Between the waist motor of a robot and its reducer, this gear passes the drive on. An 18-tooth pinion and a 108-tooth gear, both spur, module 2.5 and 20°, have their axes 340 mm apart; the new gear sits on the line between them. Above the gear case's floor, the pinion's teeth span 4 to 40 mm and the large gear's 6 to 34 mm. The gear turns on a double-row ball bearing 3305 C3 (25 × 62 × 25.4) whose lower face is 6 mm above the floor, held on its pin by a Ø38 locknut from above. Each mesh carries 1.0 kN along the pitch line in steady running and 2.5 kN at peak, in both directions, at up to 475 rpm in grease. 150 a year are wanted.

The centre distance settles the teeth: 2 × 340 / 2.5 = 272, less 108 and 18, leaves 146 for both sides of the idler, so it has 73. I make it 33 mm wide, which covers the large gear's whole face and stays within the pinion's.

At peak the pinion mesh sees roughly 690 MPa of contact pressure (475 × √(2500 / (33 × 45) × 1.25)), and every tooth is bent both ways. So the gear is 16MnCr5, turned, hobbed and case-hardened.

The bearing seat is ground afterwards to Ø61.985, a light press fit that doesn't use up the bearing's play. It is 25.4 mm deep and ends at a 7.6 mm web, which stops the outer ring. The web's Ø55 opening clears the locknut and lets a sleeve press on the inner ring when the gear goes onto its pin, so the balls carry no pressing force.

The part in build123d (millimetres):

```python
"""Idler gear. z = 0 is its lower face, level with the bearing's and 6 mm above the gear case's floor."""

import math
from collections import namedtuple
from functools import cache
from build123d import *

HOUSING_FIT = 0.05
IDLER_FIT = 0.015  # interference of this gear's ball bearing, both rings (m5 on the pin, N6 in the gear)
LIGHT_FIT = 0.035  # for two bearings elsewhere in the robot; not used on this gear
Ring = namedtuple("Ring", "bore outer width")  # a bearing
Gear = namedtuple("Gear", "module teeth width")
IDLER = Gear(2.5, 73, 33)
IDLER_BEARING = Ring(25, 62, 25.4)
PINION_BEARING = Ring(55, 68, 25)
EYE_BEARING = Ring(40, 62, 28)


def polar(radius, degrees, centre=(0, 0)):
    return centre[0] + radius * math.cos(math.radians(degrees)), centre[1] + radius * math.sin(math.radians(degrees))


def rounded(corners):
    """A closed outline through corners (u, v) or (u, v, radius)."""
    points, ends, edges = [Vector(*c[:2]) for c in corners], [], []
    for k, (at, corner) in enumerate(zip(points, corners)):
        back, on = (points[k - 1] - at).normalized(), (points[(k + 1) % len(points)] - at).normalized()
        radius, half = corner[2] if len(corner) > 2 else 0, math.acos(max(-1, back.dot(on))) / 2
        ends.append((at + back * (radius / math.tan(half)), at + on * (radius / math.tan(half))))
        if radius:
            edges.append(Edge.make_three_point_arc(ends[-1][0], at + (back + on).normalized() * (radius / math.sin(half) - radius), ends[-1][1]))
    edges += [Edge.make_line(a[1], b[0]) for a, b in zip(ends, ends[1:] + ends[:1])]
    face = Face(Wire.combine(edges)[0])
    return face if face.normal_at().Z > 0 else -face


def disc(u, v, radius):
    return Face(Wire.make_circle(radius, Plane((u, v, 0))))


def prism(plane, outline, start, end, edge=0):
    """An outline extruded between two offsets of a plane, with rounded rims."""
    with BuildPart() as slab:
        extrude(plane.offset(min(start, end)) * outline, abs(end - start), dir=plane.z_dir)
        if edge:
            faces = slab.faces().sort_by(Axis(plane.origin, plane.z_dir))
            fillet(faces[0].edges() + faces[-1].edges(), edge)
    return slab.part


def plan(outline, z0, z1, edge=0):
    """An (x, y) outline between two z."""
    return prism(Plane.XY, outline, z0, z1, edge)


def corners_of(section):
    """The (radius, z) points of a lathe section given as (diameter, z) or (diameter, z, chamfer)."""
    points, out = [Vector(c[0] / 2, c[1]) for c in section], []
    for k, (at, corner) in enumerate(zip(points, section)):
        near = (points[k - 1], points[(k + 1) % len(points)])
        out += [at + (p - at).normalized() * corner[2] for p in near] if len(corner) > 2 else [at]
    return [(p.X, p.Y) for p in out]


def turned(section):
    with BuildPart() as piece:
        with BuildSketch(Plane.XZ):
            add(rounded(corners_of(section)))
        revolve(axis=Axis.Z)
    return piece.part


def cut(*tools):
    add(list(tools), mode=Mode.SUBTRACT)


def housing_of(bearing):
    return bearing.outer - {IDLER_BEARING: IDLER_FIT, PINION_BEARING: LIGHT_FIT, EYE_BEARING: LIGHT_FIT}.get(bearing, HOUSING_FIT)


def gear_outline(gear):
    """Involute teeth, 20 degrees, with a tooth on +x and 0.1 of backlash."""
    pitch, angle = gear.module * gear.teeth / 2, math.radians(20)
    base, tip, root = pitch * math.cos(angle), pitch + gear.module, pitch - 1.25 * gear.module
    involute = lambda a: math.tan(a) - a
    half = lambda r: math.degrees((math.pi * gear.module / 2 - 0.1) / (2 * pitch) + involute(angle) - involute(math.acos(min(1, base / r))))
    low, step, edges = max(base, root), 360 / gear.teeth, []
    radii = [low + (tip - low) * f for f in (0, 0.15, 0.4, 0.7, 1)]
    for k in range(gear.teeth):
        for way in (-1, 1):
            edges.append(Edge.make_spline([Vector(*polar(r, k * step + way * half(r))) for r in radii]))
            if low > root:
                edges.append(Edge.make_line(*(polar(r, k * step + way * half(low)) for r in (root, low))))
        edges.append(Edge.make_three_point_arc(*(polar(tip, k * step + way * half(tip)) for way in (-1, 0, 1))))
        edges.append(Edge.make_three_point_arc(*(polar(root, k * step + a) for a in (half(low), step / 2, step - half(low)))))
    return Face(Wire.combine(edges)[0])


def tip_of(gear):
    return gear.module * (gear.teeth + 2)


IDLER_BLANK = [(housing_of(IDLER_BEARING), 0, 1), (tip_of(IDLER), 0, 1), (tip_of(IDLER), IDLER.width, 1), (55, IDLER.width), (55, IDLER_BEARING.width), (housing_of(IDLER_BEARING), IDLER_BEARING.width)]


def toothed(blank, gear, start):
    with BuildPart() as wheel:
        add(turned(blank))
        cut(plan(disc(0, 0, tip_of(gear)), start - 1, start + gear.width) - plan(gear_outline(gear), start - 2, start + gear.width + 1))
    return wheel.part


@cache
def make_idler():
    return toothed(IDLER_BLANK, IDLER, 0)


result = make_idler()
```
